The rear end of a servo motor must be closed over its encoder, yet open for service. Millimetres from the joint face, on the motor's axis, y up.
- Housing: about 70 across, with grooved lower corners. Its mouth has radius 32, a flat top at y 31.5 and upper sides at x ±25.4, and winds inside the screws' bosses. Besides the lid's threads, four screws sit in open counterbores, 6 across, at (±29.9, 18.2) and (±18, -30.8); the mouth keeps 4.5 from their centres.
- The housing has M3 threads, 8 deep, at (±28.7, 25.2) and (±30.3, -18).
- A rubber seal, 1.1 wide with nubs 2 wide, and 1.5 high, follows the mouth with its middle 0.75 outside the edge, and must stay with this part when it is lifted off.
- A turning bolt head, 7 across, stands 3.5 beyond the joint on the axis; a socket stands 1.5 beyond it.
- IP54, knocks in handling, 20,000 a year.

A shallow lid with a groove that winds round screw bosses suits die casting. In A380 it comes out of the die to size, with groove and screw holes, and needs no machining before paint. Straight walls in the groove would drag in the die, so each leans by 3°, and the groove narrows from 1.7 mm at the joint to 1.57 mm at its floor.

The groove is 1.7 mm wide and 1.2 mm deep, so the 1.5 mm seal is squeezed by 0.3 mm, or 20%. It pinches the seal's 2 mm nubs, which keep the seal in place. To leave a wall inside the groove, the hollow is 1.4 mm smaller all round than the housing's mouth.

The skin is 2.5 mm thick and domed by 3 mm. The whole lid is 8.5 mm high, which leaves about 2.5 mm over the turning bolt head. At the four corners the dome is cut back to seats 3 mm above the joint. There the pan heads sit low, and M3 x 10 reaches 7 mm into the housing. The rim leans 3° to leave the die.

CAD program (CadQuery, mm):

```python
"""Cover. Z runs outward along the motor's axis, with the joint face at z = 152.5; Y is up."""

import math
import cadquery as cq

frame = 70
half = frame / 2
cover_z = 152.5
length = 161
crown_from, crown_r = 10, 56
side_draft = 0.8  # the housing's flat sides lean away from their middle, where its die parts
arm, barrel_r = 22, 35  # the section: a cross with arms of twice this width, round a barrel
groove_lean = 3
groove_blend = 3.5
edge_break = 0.8
rib_r = 0.6
short_draft = 3
room_r, room_top, room_corner, boss_r, room_blend = 32, 31.5, 11.5, 4.5, 3
tie_at = [(s * x, y) for x, y in ((29.9, 18.2), (18, -30.8)) for s in (1, -1)]
cover_at = [(s * x, y) for x, y in ((28.7, 25.2), (30.3, -18)) for s in (1, -1)]
dome_h = 3
cover_t = 2.5
cover_seat = 3
cover_notch = 3.3
seal_at = 0.75
seal_groove_w = 1.7
seal_groove_h = 1.2
cover_lip = 1.4
metric = {2: (0.4, 1.6, 2.4), 2.5: (0.45, 2.05, 2.9), 3: (0.5, 2.5, 3.4), 4: (0.7, 3.3, 4.5)}


def tan(degrees):
    return math.tan(math.radians(degrees))


def polar(r, degrees):
    return (r * math.cos(math.radians(degrees)), r * math.sin(math.radians(degrees)))


def backward(path):
    """The same path from its end to its start: each point, with the radius that leads to it."""
    radii = [0, *(radius for _, radius in path[:0:-1])]
    return [(point, radius) for (point, _), radius in zip(path[::-1], radii)]


def symmetric_outline(z, right):
    """A closed outline at z, from the path up its right side; a positive radius bulges outward."""
    left = [((-x, y), radius) for (x, y), radius in backward(right)]
    outline = cq.Workplane("XY", origin=(0, 0, z)).moveTo(*left[-1][0])
    for point, radius in [*right, *left]:
        outline = outline.radiusArc(point, -radius) if radius else outline.lineTo(*point)
    return outline.close().val()


def side_x(y):
    """Half the body's width at a height on its crowned side."""
    dx, dy = polar(crown_r, side_draft)
    return half - crown_from * tan(side_draft) - dx + math.sqrt(crown_r**2 - (y - crown_from + dy) ** 2)


def grooved_corner(wide, barrel):
    """A corner from the side to the top: each point, with the radius that leads to it."""
    normal, along = cq.Vector(*polar(1, groove_lean)), cq.Vector(*polar(1, 90 + groove_lean))
    reach = normal.dot(cq.Vector(wide, half - edge_break)) + groove_blend
    centre = normal * reach + along * math.sqrt((barrel + groove_blend) ** 2 - reach**2)
    wall, floor = centre - normal * groove_blend, centre * (barrel / (barrel + groove_blend))
    x = side_x(wide - edge_break)
    return [((x, wide - edge_break), crown_r), ((x - edge_break, wide), 0), ((wall.y, wall.x), 0), ((floor.y, floor.x), -groove_blend),
            ((floor.x, floor.y), barrel), ((wall.x, wall.y), -groove_blend), ((wide, half - edge_break), 0), ((wide - edge_break, half), 0)]


def full_corner():
    """An upper corner, without a groove: the side's crown runs on up to the top."""
    y = half - edge_break
    return [((side_x(y), y), crown_r), ((side_x(half) - edge_break / 2, half), 0)]


def body_section(z, upper, lower):
    """The body's outline at z, from its upper and lower corners."""
    middle, crown = ((half, 0), 0), ((side_x(crown_from), crown_from), 0)
    below = [((x, -y), radius) for (x, y), radius in backward([middle, crown, *lower])]
    return symmetric_outline(z, [*below, crown, *upper])


groove, shoulder = grooved_corner(arm, barrel_r), full_corner()


def room_outline(z, grow=0):
    """The mouth of the encoder's room: tangent arcs that wind inside the screws' bosses, under a flat ceiling"""
    wall, arcs = (cq.Vector(0, 0, 0), room_r), []
    for x, y in (tie_at[2], cover_at[2], tie_at[0]):
        a, b = room_r - room_blend, math.hypot(x, y)
        heading = math.degrees(math.atan2(y, x))
        spread = math.degrees(math.acos((a**2 + b**2 - (boss_r + room_blend) ** 2) / (2 * a * b)))
        before, after = ((cq.Vector(*polar(a, heading + turn)), room_blend) for turn in (-spread, spread))
        arcs += [wall, before, (cq.Vector(x, y), -boss_r), after]
    side, top, blend = tie_at[0][0] - boss_r + grow, room_top + grow, room_corner + grow
    path = []
    for (centre, r), (other, next_r) in zip(arcs, arcs[1:-1]):
        point = centre + (other - centre) * ((r + grow) / (r - next_r))
        path.append(((point.x, point.y), r + grow))
    path += [((side, tie_at[0][1]), grow - boss_r), ((side, top - blend), 0), ((side - blend, top), blend)]
    return symmetric_outline(z, path)


def dome(top):
    """The space under the cover's dome."""
    radius = (half**2 + dome_h**2) / (2 * dome_h)
    rim = (frame * 0.7, top - radius + math.sqrt(radius**2 - (frame * 0.7) ** 2))
    return (
        cq.Workplane("XZ")
        .moveTo(0, top)
        .radiusArc(rim, radius)
        .lineTo(rim[0], cover_z - 5)
        .lineTo(0, cover_z - 5)
        .close()
        .revolve(360, (0, 0, 0), (0, 1, 0))
    )


def ruled_loft(*wires):
    return cq.Workplane(obj=cq.Solid.makeLoft(list(wires), True))


def seal_groove():
    """The die's ridge for the seal groove; both walls lean, so that it leaves the casting freely."""
    lean = seal_groove_h * tan(short_draft)
    outer, inner = (
        ruled_loft(room_outline(cover_z, wall), room_outline(cover_z + seal_groove_h, wall - side * lean))
        for side, wall in ((1, seal_at + seal_groove_w / 2), (-1, seal_at - seal_groove_w / 2))
    )
    return outer.cut(inner)


def cover_skin():
    high = length - cover_z
    rim = body_section(0, shoulder, groove)
    small_rim = rim.scale(1 - (high + 1) * tan(short_draft) / half)
    skin = ruled_loft(
        rim.moved(cq.Location((0, 0, cover_z))), small_rim.moved(cq.Location((0, 0, length + 1)))
    ).intersect(dome(length))

    deep = high - cover_seat
    wider = deep * tan(5)
    bottom = cq.Sketch().rect(20, 20).vertices().fillet(cover_notch)
    top = cq.Sketch().rect(20 + 2 * wider, 20 + 2 * wider).vertices().fillet(cover_notch + wider)
    notch = cq.Workplane("XY").placeSketch(bottom, top.moved(cq.Location((0, 0, deep)))).loft(ruled=True)
    for x, y in cover_at:
        skin = skin.cut(
            notch.translate(
                (x + math.copysign(10 - cover_notch, x), y + math.copysign(10 - cover_notch, y), cover_z + cover_seat)
            )
        )
    return skin


def cover_room():
    """The cover's hollow, seal groove and screw holes"""
    core = (
        ruled_loft(room_outline(cover_z, -cover_lip), room_outline(length, (cover_z - length) * tan(5) - cover_lip))
        .intersect(dome(length - cover_t))
        .faces("%SPHERE")
        .edges()
        .filter(lambda e: math.hypot(e.Center().x, e.Center().y) > 20)  # the ceiling's rim
        .fillet(rib_r)
    )
    screws = (
        cq.Workplane("XY", origin=(0, 0, cover_z))
        .pushPoints(cover_at)
        .circle(metric[3][2] / 2 + cover_seat * tan(5))
        .extrude(cover_seat, taper=5)
    )
    return core.union(seal_groove()).union(screws)


result = cover_skin().cut(cover_room())
```
